A robot sucks up an M2 pan-head screw, head 4 mm across and 1.6 mm high, and holds it in this tube until the bit comes down through it and drives the screw. The tube slides in a 7 mm bore, 7 mm long, whose lower end is the datum; above it lies a chamber of 9 mm with a suction port centred 10 mm up, where a spring of 6.8 mm inner and 8 mm outer diameter presses the tube down with 3.3 to 7.9 N, and a bush with a 6.2 mm nose stops it after 10 mm of upward travel. The bit is 4 mm thick, with a neck of 2.5 mm over its last 22 mm; the mouth must stand 37 mm below the datum, enter pockets of 10 mm, catch heads up to 0.6 mm off centre and keep its suction over the whole travel; 300 a year.

All the working surfaces are round and must share one axis with the bit. I turn the tube from 303 stainless, which machines freely and does not rust in dry rooms; the outside and the mouth come in one chucking.

The outside is 6.95 mm, a running fit in the 7 mm bore. The mouth opens to 5.6 mm with a 60 degree cone, so a 4 mm head is caught up to 0.8 mm off centre. It leads into a 4.2 mm pocket that ends 2.6 mm up, and the whole head lies inside. Above it a 3.2 mm throat stops the head but passes the bit's 2.5 mm neck, with air round it. The rest of the bore is 5 mm, for the 4 mm bit.

A flange of 8.2 x 1.5 mm carries the spring and keeps the tube from dropping out. When the tube is pushed up, the bush closes its top; a 2.5 mm cross hole has then risen into the chamber and keeps the suction open.

The model, in build123d:

```python
"""Nozzle."""

import math
from build123d import *

RUN = 0.05
NOZZLE_GUIDE = 7
NOZZLE_D, NOZZLE_OUT, NOZZLE_BORE, NOZZLE_FLANGE_D, NOZZLE_FLANGE = 7, 37, 5, 8.2, 1.5
CROSS_HOLE_D, CROSS_HOLE_Z = 2.5, 5.5  # with the gap round the flange, it keeps the port open to the mouth over the whole float
MOUTH_D, MOUTH_ANGLE, POCKET_D, POCKET_L, THROAT_D, THROAT_L = 5.6, 60, 4.2, 2.6, 3.2, 2


def normal(way):
    return Vector(*[(name == way[1]) * int(way[0] + "1") for name in "XYZ"])


def face(way, level, pattern):
    """Places on a face that looks toward way; the pattern gives the other two coordinates in the order x, y, z."""
    k = "XYZ".index(way[1])
    return [Plane((*p[:k], level, *p[k:]), z_dir=normal(way)).location for p in pattern]


def drill(places, d, depth):
    with Locations(*places):
        Cylinder(d / 2, depth, align=(Align.CENTER, Align.CENTER, Align.MAX), mode=Mode.SUBTRACT)


def outline(points, radius=0):
    """A closed outline; a third number at a corner is that corner's own radius."""
    corners = [p[:2] for p in points]
    turning = sum(a[0] * b[1] - a[1] * b[0] for a, b in zip(corners, corners[1:] + corners[:1]))
    with BuildSketch(mode=Mode.PRIVATE) as sketch:
        Polygon(*(corners if turning > 0 else corners[::-1]), align=None)
        for p in points:
            if r := p[2] if len(p) > 2 else radius:
                fillet(sketch.vertices().sort_by_distance((*p[:2], 0))[0], r)
    return sketch.sketch


def turned(profile, mode=Mode.ADD):
    """Revolves an outline of (diameter, z) about the z axis."""
    revolve(Plane.XZ * outline([(d / 2, z) for d, z in profile]), Axis.Z, mode=mode)


tube, top, tip = NOZZLE_D - RUN, NOZZLE_GUIDE + NOZZLE_FLANGE, -NOZZLE_OUT
cone, seat = (MOUTH_D - POCKET_D) / 2 / math.tan(math.radians(MOUTH_ANGLE / 2)), tip + POCKET_L
with BuildPart() as part:
    turned([(MOUTH_D, tip), (tube - 0.4, tip), (tube, tip + 0.2), (tube, NOZZLE_GUIDE), (NOZZLE_FLANGE_D, NOZZLE_GUIDE), (NOZZLE_FLANGE_D, top), (NOZZLE_BORE, top),
            (NOZZLE_BORE, seat + THROAT_L + 0.3), (THROAT_D, seat + THROAT_L), (THROAT_D, seat), (POCKET_D, seat), (POCKET_D, tip + cone)])
    drill(face("+X", NOZZLE_D / 2, [(0, CROSS_HOLE_Z)]), CROSS_HOLE_D, NOZZLE_D)

result = part.part
```
